- Needed: 20,000 a year of the upright, see-through wall of a 1000 mL measuring cylinder, with its scale and pouring edge.
- It stands on a foot whose top face is the datum: a flat ring, 66.4 mm inside and 73 mm outside, expanding 3.3×10⁻⁶ per K. The bore runs on flush, and nothing but the two parts may touch the liquid.
- The foot's floor lies 3 mm below the datum, with a 2.8 mm corner radius.
- Scale: 100 to 1000 mL by 10 mL, within ±5 mL; lines at most 0.4 mm wide.
- Free height above the full mark: 100 mm or more. Top no higher than 467 mm.
- The user faces the scale and pours to the left.
- 100 N sideways at the top, foot held. Mass up to 0.6 kg.
- Ethanol, bleach, 130 °C drying, rinses 80 K colder.

A bore of 66.4 mm puts the 1000 mL line 286 mm above the datum. The tube is 407 mm long, which leaves about 118 mm up to the lip.

Drawn borosilicate 3.3 tube matches the foot's expansion, so the two can be fused. The wall is 2.8 mm: 100 N gives 40,700 / 10,140 = 4.0 MPa, where 1.5 mm would give 7.7 MPa, above the 7 MPa I allow for scratched glass. A 4 mm wall would weigh 0.80 kg.

On a glass lathe the lower end is upset to a 75 mm bead, with a face that matches the foot's ring. The rim's edges are rounded to 1.2 mm. The spout is pushed from the hot rim, 90° left of the scale, and its lip stands 10.7 mm clear.

The scale is fired enamel, which ethanol does not lift: 10 rings against parallax, 9 medium lines and 72 short ones. Drawn tube varies too much for ±5 mL, so the scale is set to levels found with water after fusing.

The model, in CadQuery:

```python
"""Tube."""

import math
import cadquery as cq

HEIGHT = 440
TUBE_D = 72
WALL = 2.8  # heavy wall
RIM_R = 1.2  # fire-polished edges
TUBE_R = TUBE_D / 2
BORE_R = TUBE_R - WALL
SEAM_Z = 33  # above the bench
NECK_D = 73  # the waist below the bead, as wide as the foot's ring
NECK_ABOVE = 1
BEAD_D, BEAD_H, BEAD_R = 76, 6, 2  # ring upset on the tube's end: where its flanks meet, its height, its crown
BLEND_R = WALL  # inside corners at the bead and the floor
NECK_R = NECK_D / 2
LENGTH = HEIGHT - SEAM_Z
SPOUT_TILT = 45  # from the axis
SPOUT_DEPTH = 15  # from the rim down to where the trough leaves the wall
SPOUT_R = 10  # outside of the trough
SPOUT_BLEND = 13
LIP_START = 31  # from the axis to where the rim begins to droop
LIP_RUN, LIP_DROP = 18, 4
CAPACITY = 1000
FIRST_LINE = 100
DIVISION = 10
RING_STEP, MEDIUM_STEP = 100, 50  # mL
MEDIUM_ARC, SHORT_ARC = 80, 50  # degrees
LINE_W = 0.4  # the limit for volumetric glass (ASTM E694)
ENAMEL = 0.04  # how far the fired lines stand out
FLOOR_Z = 30
BEAD_SECTION = [
    (BORE_R, 0, 0),
    (NECK_R, 0, 0),
    (NECK_R, NECK_ABOVE, BLEND_R),
    (BEAD_D / 2, BEAD_H / 2, BEAD_R),
    (TUBE_R, BEAD_H, BLEND_R),
    (TUBE_R, BEAD_H + BLEND_R, 0),
]


def level(ml):
    """Height above the seam at which it holds so many mL, allowing for the floor's round corner."""
    corner = math.pi * BLEND_R**2 * (BORE_R * (2 - math.pi / 2) - BLEND_R * (5 / 3 - math.pi / 2))
    return FLOOR_Z - SEAM_Z + (1000 * ml + corner) / (math.pi * BORE_R**2)


SPAN = level(CAPACITY) - level(FIRST_LINE)
MARKS = range(FIRST_LINE, CAPACITY + 1, DIVISION)
RINGS = [ml for ml in MARKS if ml % RING_STEP == 0]
LINES = [  # (arc, mL)
    (360, RINGS),  # 10 rings
    (MEDIUM_ARC, [ml for ml in MARKS if ml % RING_STEP == MEDIUM_STEP]),  # 9 medium lines
    (SHORT_ARC, [ml for ml in MARKS if ml % MEDIUM_STEP]),  # 72 short lines
]


def half_section(corners):
    points = [(r, z) for r, z, _ in corners]
    section = cq.Sketch().polygon(points + points[:1])
    for r, z, radius in corners:
        if radius:
            corner = cq.selectors.NearestToPointSelector((r, z, 0))
            section = section.reset().vertices(corner).fillet(radius)
    return section.reset()


def spouted_body(inset):
    """The tube and its spout as a solid: the outside at inset 0, the room at one wall."""
    tilt = math.radians(SPOUT_TILT)
    trough = cq.Plane(
        origin=(-TUBE_R, 0, LENGTH - SPOUT_DEPTH),
        xDir=(math.cos(tilt), 0, math.sin(tilt)),
        normal=(-math.sin(tilt), 0, math.cos(tilt)),
    )
    spout = (
        cq.Workplane(trough)
        .workplane(offset=-TUBE_R)
        .moveTo(SPOUT_R, 0)
        .circle(SPOUT_R - inset)
        .extrude(2 * TUBE_R)
    )
    return (
        cq.Workplane("XY")
        .circle(TUBE_R - inset)
        .extrude(LENGTH + TUBE_R)
        .union(spout)
        .edges("not (%CIRCLE or %LINE)")
        .fillet(SPOUT_BLEND + inset)
    )


outside, room, bead = spouted_body(0), spouted_body(WALL), half_section(BEAD_SECTION)

# Seam bead
tube = outside.union(
    cq.Workplane("XZ").placeSketch(bead).revolve(360, (0, 0, 0), (0, 1, 0))
).cut(room)

# Rim, drooping toward the lip and rounded all the way
above_rim = (
    cq.Workplane("XZ", origin=(0, TUBE_D, LENGTH))
    .moveTo(TUBE_D, 0)
    .lineTo(-LIP_START, 0)
    .tangentArcPoint((-LIP_START - LIP_RUN, -LIP_DROP), relative=False)
    .lineTo(-TUBE_D, 0)
    .lineTo(-TUBE_D, TUBE_D)
    .lineTo(TUBE_D, TUBE_D)
    .close()
    .extrude(2 * TUBE_D)
)
tube = (
    tube.cut(above_rim)
    .edges()
    .filter(lambda e: e.geomType() != "LINE" and e.BoundingBox().zmin > LENGTH - LIP_DROP)
    .fillet(RIM_R)
)

# Graduation: even lines with square ends, each kind on its own sector of the wall, centred on the front
for arc, marks in LINES:
    foot = level(FIRST_LINE) - WALL
    top = foot + SPAN + 2 * WALL
    profile = cq.Workplane("XZ").moveTo(TUBE_R - WALL / 2, foot).lineTo(TUBE_R, foot)
    for ml in marks:
        z = level(ml)
        profile = profile.lineTo(TUBE_R, z - LINE_W / 2).threePointArc(
            (TUBE_R + ENAMEL, z), (TUBE_R, z + LINE_W / 2)
        )
    lines = (
        profile.lineTo(TUBE_R, top)
        .lineTo(TUBE_R - WALL / 2, top)
        .close()
        .revolve(arc, (0, 0, 0), (0, 1, 0), clean=False)
        .rotate((0, 0, 0), (0, 0, 1), -90 - arc / 2)
    )
    tube = tube.union(lines, clean=False)

result = tube
```
